This is the moving surface at the rear of a drone's right wing. It hangs on a thin flexible strip along its upper front edge and swings 20° up and down. The hinge line is 643 mm long and swept 24.5°; the opening's ends run parallel to the flight direction. Square to the hinge, the wing's trailing edge lies 61 mm behind it at the inner end and 39 mm at the outer. The wing is 16 mm deep at the hinge inboard and 10 mm outboard, and ends there in an upright web. A 2 mm thick control lever is glued in from below, 45.5 mm along from the inner end and from 14 to 34 mm behind the hinge; its rod pulls with up to 30 N, 25.4 mm below the hinge. Low weight matters, as the servo moves all of it. 120 a year.

A light surface asks little of the servo, so I rout it from solid rigid foam. A hollow shell would need two skins and ribs for something at most about 14 mm thick.

The top is flat and level with the hinge. The underside is one plane at 13°, which brings the depth close to the wing's at the hinge and leaves a 1.2 mm trailing edge that can be cut and handled.

The front face slopes back by 26°. With 20° of downward travel it still clears the upright web by 6°, and it gives the strip a flat face to be glued to. The ends stop 3 mm short of the opening.

The lever's slot is 2.2 mm wide and stops 4 mm below the top, so the upper face stays whole. The lever drives only the inner end, and 30 N at 25.4 mm is 0.76 N m. Spread along 600 mm of bare foam with a shear modulus of about 25 MPa, and even with the inner end's torsion constant of 14,000 mm⁴ all the way, that would let the outer end lag by about 37°, more than the 20° of travel. So the foam gets a layer of 100 g/m² glass cloth in epoxy on every face, its threads at 45° to the hinge, with the lever's slot routed through it afterwards.

That closed skin is about 0.1 mm thick, with a shear modulus of about 8 GPa. Its torsion constant falls from about 620 mm⁴ at the inner end to 190 mm⁴ at the outer; weighted by the torque, it averages about 415 mm⁴. The outer end then lags by 760 × 600 / (2 × 8,000 × 415) = 0.069 rad, just under 4°. The skin adds about 14 g. I rout the foam 0.1 mm small all round, so the model shows the outside of the cloth. A skin this thin still dents under a knock, which I accept for the weight.

The model, in OpenSCAD:

```openscad
// Right elevon.
// Rigid foam in a skin of glass cloth, 0.1 thick; drawn to the outside of the cloth.

$fn = 96;

WEB_PLY = 2;
KINK = 485;
TIP = 1070;
// Station, leading edge, trailing edge
WING = [[KINK, 346, 616], [TIP, 688, 858]];
HINGE_AT = 0.75;
HINGE_GAP = 0.8;
ELEVON_GAP = 3;
ELEVON_EDGE = 1.2;
ELEVON_BEVEL = 26;
ELEVON_WEDGE = 13;
ELEVON_BLANK = 20;
ROD_Y = 45.5;
HORN_X = [14, 34];
HORN_DEEP = 4;

HINGE_ENDS = [for (r = WING) [r[1] + HINGE_AT * (r[2] - r[1]), r[0]]];
SWEEP = atan2(HINGE_ENDS[1][0] - HINGE_ENDS[0][0], TIP - KINK);

function hinge_x(y, ahead = 0) =
    HINGE_ENDS[0][0] + (y - KINK) * tan(SWEEP) - ahead / cos(SWEEP);

function trailing_x(y) = lookup(y, [for (r = WING) [r[0], r[2]]]);

// On the elevon's hinge line: x square to it and aft, y outward.
function on_hinge(p) =
    let (d = p - HINGE_ENDS[0])
    [d[0] * cos(SWEEP) - d[1] * sin(SWEEP), d[0] * sin(SWEEP) + d[1] * cos(SWEEP)];

// In plan on the hinge line: nose and trailing edge, at the inner and the outer end.
INNER = KINK + ELEVON_GAP;
OUTER = TIP - ELEVON_GAP;
ELEVON_CORNERS = [
    on_hinge([hinge_x(INNER, -HINGE_GAP / 2), INNER]),
    on_hinge([trailing_x(INNER), INNER]),
    on_hinge([trailing_x(OUTER), OUTER]),
    on_hinge([hinge_x(OUTER, -HINGE_GAP / 2), OUTER])
];

// All that lies below the sloping underside, which rises to the trailing edge.
module below_underside() {
    a = ELEVON_CORNERS[1];
    along = ELEVON_CORNERS[2] - a;
    translate([a[0], a[1], -ELEVON_EDGE])
        rotate([0, 0, atan2(-along[0], along[1])])
            rotate([0, -ELEVON_WEDGE, 0])
                translate([-100, -60, -40])
                    cube([120, norm(along) + 120, 40]);
}

// Clears the nose as the elevon swings down.
module nose_bevel() {
    translate([HINGE_GAP / 2, 0, -0.5])
        rotate([0, -ELEVON_BEVEL, 0])
            translate([-40, -20, -40])
                cube([40, TIP - KINK + 140, 45]);
}

module horn_slot() {
    translate([0, 0, -HORN_DEEP - ELEVON_BLANK])
        linear_extrude(ELEVON_BLANK)
            hull()
                for (x = HORN_X)
                    translate([x, ROD_Y])
                        circle(d = WEB_PLY + 0.2);
}

module right_elevon() {
    difference() {
        translate([0, 0, -ELEVON_BLANK])
            linear_extrude(ELEVON_BLANK)
                polygon(ELEVON_CORNERS);
        below_underside();
        nose_bevel();
        horn_slot();
    }
}

right_elevon();
```
